We need the piece that joins a robot hand to its arm, 200 a year. Datum: the hand's wrist face, z toward the fingers, angles about the wrist axis.

Below is an ISO 9409-1-31.5-4-M5 flange: rim 40 mm, four M5 on a 31.5 mm circle at 15, 105, 195 and 285°, and a 5 mm pin at 60° on the same circle. Above, the hand's boss slips over your piece with a bore of 44 mm, 7.5 mm deep. Four M3 screws come in radially through the boss at z 4, at 75, 135, 255 and 315°. Six M2 set screws, also through the boss at z 4, press on your piece's rim at 45, 105, 165, 225, 285 and 345°. A 3 mm dowel at radius 20, 240°, hangs 3 mm down from the bore's floor, so that the hand seats one way only.

Four fingertips pushing 10 N each, 230 mm out, give 9.2 N m. Use is indoors and dry.

Everything here is round about one axis except the holes and one notch, so it is turned from 6061-T6 and then drilled and milled.

The outside is 43.96 mm, which slides into the 44 mm bore. Underneath, a recess of 40 mm, 1.5 mm deep, centres the piece on the flange's rim.

Height is the tight point. Of 7.5 mm the recess takes 1.5. A normal M5 head, 5 mm high, would leave 1 mm under it. Low heads in 3.7 mm counterbores leave 2.3 mm and stay below the top face.

The M3 threads are 4.5 mm deep. They end at radius 17.5, which keeps about 0.9 mm of metal to the 5 mm pin hole. The moment loads them lightly: the screws on opposite sides stand about 37 mm apart, so 9.2 N m gives 250 N, shared by two.

The M2 set screws need no holes here: they press on the plain rim and take up the play in the bore. At 105 and 285° the M5 counterbores leave 1.7 mm of wall behind them.

A notch 3.3 mm wide and 3.5 mm deep takes the dowel with clearance. The centre is bored to 20 mm.

CAD program (CadQuery, mm):

```python
"""Arm adapter. Bolts to an ISO 9409-1-31.5-4-M5 tool flange."""

import math
import cadquery as cq

LEAD_IN = 0.3
BOSS_D = 50
BOSS_CLOCK, BOSS_STEP, RADIAL_Z = 15, 30, 4  # radial screws, large and small in turn
ADAPTER_D, ADAPTER_H, ADAPTER_PLAY = 44, 7.5, 0.02
ISO_CIRCLE, ISO_FLANGE, ISO_PIN = 31.5, 40, 5  # ISO 9409-1-31.5-4-M5
ISO_RECESS, ADAPTER_BORE = 1.5, 20  # the adapter is centred on the flange's rim
KEY_R = 20
KEY_ANGLE = 240
KEY_NOTCH = (3.3, 3.5)
M3_D = 3
M5_CLEAR, M5_BORE, M5_DEEP = 5.5, 9, 3.7


def polar(r, degrees):
    return r * math.cos(math.radians(degrees)), r * math.sin(math.radians(degrees))


def turned(profile):
    """A solid of revolution about z, from its (r, z) corners."""
    return cq.Workplane("XZ").polyline(profile).close().revolve(360, (0, 0), (0, 1))


def radial(step, diameter, depth):
    """A hole's tool, inward from the skin of the hand's boss; step counts places 30 degrees apart, from the set screw at 285 degrees."""
    return (
        cq.Workplane("XZ", origin=(0, -BOSS_D / 2, RADIAL_Z))
        .circle(diameter / 2)
        .extrude(-depth)
        .rotate((0, 0, 0), (0, 0, 1), BOSS_CLOCK + step * BOSS_STEP)
    )


LARGE_RADIALS = (-1, 1, 5, 7)
ISO_HOLES = [polar(ISO_CIRCLE / 2, BOSS_CLOCK + 90 * k) for k in range(4)]
ISO_PIN_AT = polar(ISO_CIRCLE / 2, BOSS_CLOCK + 45)
ADAPTER_THREAD, ADAPTER_EDGE = 4.5, 0.6

# the key notch is a slot from KEY_R out past the rim
NOTCH_MIDDLE = ADAPTER_D / 2 + 1
NOTCH_LENGTH = 2 * (NOTCH_MIDDLE - KEY_R) + KEY_NOTCH[0]

adapter = (
    cq.Workplane("XY")
    .circle(ADAPTER_D / 2 - ADAPTER_PLAY)
    .circle(ADAPTER_BORE / 2)
    .extrude(ADAPTER_H)
    .edges("%CIRCLE")
    .chamfer(ADAPTER_EDGE)
    .cut(turned([(0, 0), (ISO_FLANGE / 2 + LEAD_IN, 0), (ISO_FLANGE / 2, LEAD_IN), (ISO_FLANGE / 2, ISO_RECESS), (0, ISO_RECESS)]))
    .copyWorkplane(cq.Workplane("XY", origin=(0, 0, ADAPTER_H)))
    .pushPoints(ISO_HOLES)
    .cboreHole(M5_CLEAR, M5_BORE, M5_DEEP)
    .pushPoints([ISO_PIN_AT])
    .hole(ISO_PIN)
    .pushPoints([polar(NOTCH_MIDDLE, KEY_ANGLE)])
    .slot2D(NOTCH_LENGTH, KEY_NOTCH[0], KEY_ANGLE)
    .cutBlind(-KEY_NOTCH[1])
)
for step in LARGE_RADIALS:
    adapter = adapter.cut(radial(step, M3_D, (BOSS_D - ADAPTER_D) / 2 + ADAPTER_THREAD))

result = adapter
```
